Needed: 400,000 a year of the piece that draws in the lock pins of a hand truck's handle. Heights are from the pin's axis; forward is the way the pin comes out.

1. It runs in a way that is 7.9 x 5.3 mm at the housing's top, 26 mm up, and narrows to 7.2 x 4.6 mm at the pin's axis. Below the pin it is only 5.8 x 4.8 mm, from 2.1 mm back to 3.7 mm forward. The housing ends 12 mm down.
2. It passes through a window in the pin, 4.8 mm wide. With the pin out, the window runs from 2.1 to 8.7 mm forward at the axis. The pin is 5 mm high, and above the axis the window's rear wall slopes back by 0.72 mm per mm. 7 mm of downward travel must draw the pin back 4.9 mm.
3. In half the locks a 2.5 mm wire hook drives it, 29.5 mm up. A notch in the housing's top, 3.5 mm wide and 5.5 mm deep, lets the hook come down. In the others a flat face presses it down until level with the housing's top.
4. A 2.5 mm cross pin, 2.7 mm over its knurl, stands in the way, 17 mm up and 2.4 mm forward.
5. The lock pin's spring, 1.7 to 4.0 N, must push it back up.

The hard requirement is the return: a weak spring has to drive the wedge backwards. The ramp therefore stands at 36 degrees to the travel, and the piece is nylon, greased, against the metal pin. That it always returns is to be tested, and it depends on the grease.

The section is 7 x 4.4 mm. The ramp starts after 0.2 mm of idle travel and gives 4.9 mm over the rest. Below it, a tongue 1.4 mm thick stays in the window and holds the pin at its full reach.

The top is 33 mm up, so it stands 7 mm out of the housing and a flat face can press it by exactly the stroke. A 2.7 mm eye takes the wire hook, so one shape serves all four locks.

A notch 9.8 mm long passes the cross pin. Its lower edge meets that pin at rest and stops the slider from rising further; 0.2 mm is left at the other end of the stroke. The knurl keeps the slider 0.1 mm lower at rest than drawn, which the idle travel takes up.

CAD program (CadQuery, mm):

```python
"""Slider. A greased wedge, which the pin's spring drives back; the housing's dowel lies in its notch"""

import cadquery as cq

PLAY = 0.2
STROKE, IDLE, THROW = 7, 0.2, 4.9  # the slider's stroke, its idle start, and the pin's throw
SLOPE = THROW / (STROKE - IDLE)
SLIDER_W, SLIDER_T, RAMP_X = 7, 4.4, 2.1
SPIGOT = 26
DOWEL_X, DOWEL_UP, DOWEL_D = 2.4, 17, 2.5  # the cross pin (dowel): its place forward and up, and its diameter without the knurl
ROD_EYE = 2.7
SLIDER_EYE = SPIGOT + STROKE - 3.5

x, top = SLIDER_W / 2, SPIGOT + STROKE
notch = (
    cq.Workplane("XY")
    .box(SLIDER_W, 2 * SLIDER_T, DOWEL_D + STROKE + 0.3, centered=(False, True, False))
    .edges("|Y")
    .fillet(1)
    .translate((DOWEL_X - DOWEL_D / 2 - PLAY, 0, DOWEL_UP - DOWEL_D / 2))
)
eye = cq.Workplane("XZ", origin=(0, 0, SLIDER_EYE)).circle(ROD_EYE / 2).extrude(SLIDER_T, both=True)
slider = (
    cq.Workplane("XZ")
    .polyline([(RAMP_X + 0.4, -4), (x, -4), (x, top), (-x, top), (-x, IDLE + (x + RAMP_X) / SLOPE), (RAMP_X, IDLE), (RAMP_X, -3)])
    .close()
    .extrude(SLIDER_T / 2, both=True)
    .cut(notch)
    .cut(eye)
    .edges("%CIRCLE")
    .edges(">Z")
    .chamfer(0.5)
)

result = slider
```
